- In a powered prosthetic elbow, this part holds the reducer's fixed ring on the forearm's frame, carries the main hinge bearing and ends the elbow's travel.
- Datum: elbow axis; heights run outward from the arm's middle plane.
- Frame spigot 59.95 mm, up to −4. Reducer ring 60 mm, −4 to 1, with eight holes for M3 screws on a 54 mm circle, the first 22.5° from the wrist's direction. The screws end in the frame.
- Inside: flexing cup 43.2 mm, up to 8.5; turning magnet 43 mm, 14 to 16, read by a 3.5 mm probe from the wrist's side at 15. The turning hub is 39 mm up to 17.2, then 23 mm up to the bearing.
- Bearing 20 × 32 × 7, from 18.5.
- A cheek runs from 26 to 31: a 14 mm radius hub with two stop shoulders 110° apart, which reach out to a 20.2 mm radius. From the wrist's direction, turning toward the forearm's underside, they stand at 110° and 220° when the arm is straight.
- Travel: 130° of bend, and 20° past straight.
- A cap is held by two M2.5 screws at height 6, at 100° and 260°.
- Load: 35 N m. 50 a year.

Everything here must run true to one axis, so it is turned from 7075 from both ends, and the mill then drills it and frees the stop.

A 60.02 mm bore in the rim takes the reducer's ring and 1.5 mm of the frame's spigot, so one surface centres both. Eight M3 screws clamp the stack. At 35 N m each stands for 35/(8 × 0.027) = 162 N.

The inside steps with its contents: 45 mm round the flexing cup, 43.8 round the magnet, then a 29.5 mm shoulder and a 32.02 mm seat for the bearing, which is bonded in.

The stop is a lug left standing on the nose. Cheek and travel take 110° + 150°, so the lug fills the other 100°. It is 3.8 mm thick and overlaps the cheek by 4.5 mm. At 35 N m it bears 35/0.0183 = 1,910 N on 17 mm², or 112 MPa, well inside 7075's 500.

The cap's threads go into the 7.5 mm thick band round the cup.

CAD program (build123d, mm):

```python
"""Drive housing. Its rim centres the circular spline on the frame; the lug on its nose meets the outer cheek's shoulders, past straight and fully bent."""

import math
from build123d import *

ELBOW_MOST = 130
FINE = 0.02
LEAD_IN = 0.3
ELBOW_STOP = (20, 130)
ELBOW_OVERRUN = 20  # the straight arm can slip this much further before it meets its stop
SPLINE_D = 60
SPLINE_Z = -4
SPLINE_T = 5
SPLINE_PCD = 54
CUP_PCD = 19.5
MAIN_BEARING, MAIN_BEARING_Z = (20, 32, 7), 18.5  # 6804
DRUM_RING_D, DRUM_RING, DRUM_BAND, DRUM_ROOM_D, DRUM_ROOM_END = 62.4, (-5.5, 2.5), 10.5, 45, 9
DRUM_WAIST_D, DRUM_WAIST_BORE, DRUM_WAIST_END, DRUM_NOSE_D, DRUM_SHOULDER_D = 47.6, 43.8, 20.5, 40.4, 29.5
DRUM_LUG_BORE = 32.8
DRUM_LUG_END = 30.5
MAGNET_Z = 15
PROBE_D = 3.5
CAP_SCREW_ANGLES = (100, 260)
CAP_SCREW_Y = 6
CUT = Mode.SUBTRACT
X = Vector(1, 0, 0)
Z = Vector(0, 0, 1)


def profile(*points):
    """The half section of a round piece about Z, from (radius, z) corners; a third number is a corner's chamfer."""
    corners = []
    for before, here, after in zip(points[-1:] + points[:-1], points, points[1:] + points[:1]):
        at = Vector(*here[:2])
        corners += [at + (Vector(*p[:2]) - at).normalized() * here[2] for p in (before, after)] if len(here) > 2 else [at]
    return Plane.XZ * Face(Wire.make_polygon(corners))


def rod(d, start, way, length):
    """A cylinder of diameter d from a point along a direction."""
    return Solid.make_cylinder(d / 2, length, Plane(start, z_dir=way))


def sector(first, last, radius=30):
    """The slice of a disc between two angles."""
    rim = [Vector(*polar(radius, angle)) for angle in (first, (first + last) / 2, last)]
    return Face(Wire([Edge.make_line((0, 0), rim[0]), Edge.make_three_point_arc(*rim), Edge.make_line(rim[2], (0, 0))]))


def housed(bearing):
    """The bore into which a bearing's outer ring slides."""
    return bearing[1] + FINE


def polar(radius, angle):
    return radius * math.cos(math.radians(angle)), radius * math.sin(math.radians(angle))


SPLINE_SCREWS, CUP_SCREWS = ([polar(pcd / 2, 22.5 + 45 * k) for k in range(8)] for pcd in (SPLINE_PCD, CUP_PCD))
DRUM_END, SPLINE_END = MAIN_BEARING_Z + MAIN_BEARING[2], SPLINE_Z + SPLINE_T
DRUM = (((SPLINE_D + FINE) / 2, DRUM_RING[0], LEAD_IN), (DRUM_RING_D / 2, DRUM_RING[0], LEAD_IN), (DRUM_RING_D / 2, DRUM_RING[1], LEAD_IN), (SPLINE_D / 2, DRUM_RING[1]),
        (SPLINE_D / 2, DRUM_BAND), (DRUM_WAIST_D / 2, DRUM_BAND), (DRUM_WAIST_D / 2, DRUM_WAIST_END, 1), (DRUM_NOSE_D / 2, DRUM_WAIST_END),
        (DRUM_NOSE_D / 2, DRUM_LUG_END, LEAD_IN), (DRUM_LUG_BORE / 2, DRUM_LUG_END, LEAD_IN), (DRUM_LUG_BORE / 2, DRUM_END), (housed(MAIN_BEARING) / 2, DRUM_END - 0.4),
        (housed(MAIN_BEARING) / 2, MAIN_BEARING_Z), (DRUM_SHOULDER_D / 2, MAIN_BEARING_Z), (DRUM_SHOULDER_D / 2, MAIN_BEARING_Z - 1), (DRUM_WAIST_BORE / 2, MAIN_BEARING_Z - 1),
        (DRUM_WAIST_BORE / 2, DRUM_ROOM_END), (DRUM_ROOM_D / 2, DRUM_ROOM_END), (DRUM_ROOM_D / 2, SPLINE_END), ((SPLINE_D + FINE) / 2, SPLINE_END))
CAP_SCREW_WAYS = [Vector(*polar(1, -angle)) for angle in CAP_SCREW_ANGLES]

with BuildPart() as drum:
    revolve(profile(*DRUM), Axis.Z)
    extrude(Pos(0, 0, DRUM_END) * sector(ELBOW_STOP[0] + 90 - ELBOW_OVERRUN, ELBOW_STOP[1] + 90 + ELBOW_MOST), DRUM_LUG_END - DRUM_END, dir=Z, mode=CUT)
    add([rod(3.2, (x, y, SPLINE_END), Z, DRUM_BAND) for x, y in SPLINE_SCREWS], mode=CUT)
    add(rod(PROBE_D, (0, 0, MAGNET_Z), X, SPLINE_D), mode=CUT)
    add([rod(2.5, Z * CAP_SCREW_Y, way, SPLINE_D) for way in CAP_SCREW_WAYS], mode=CUT)

result = drum.part
```
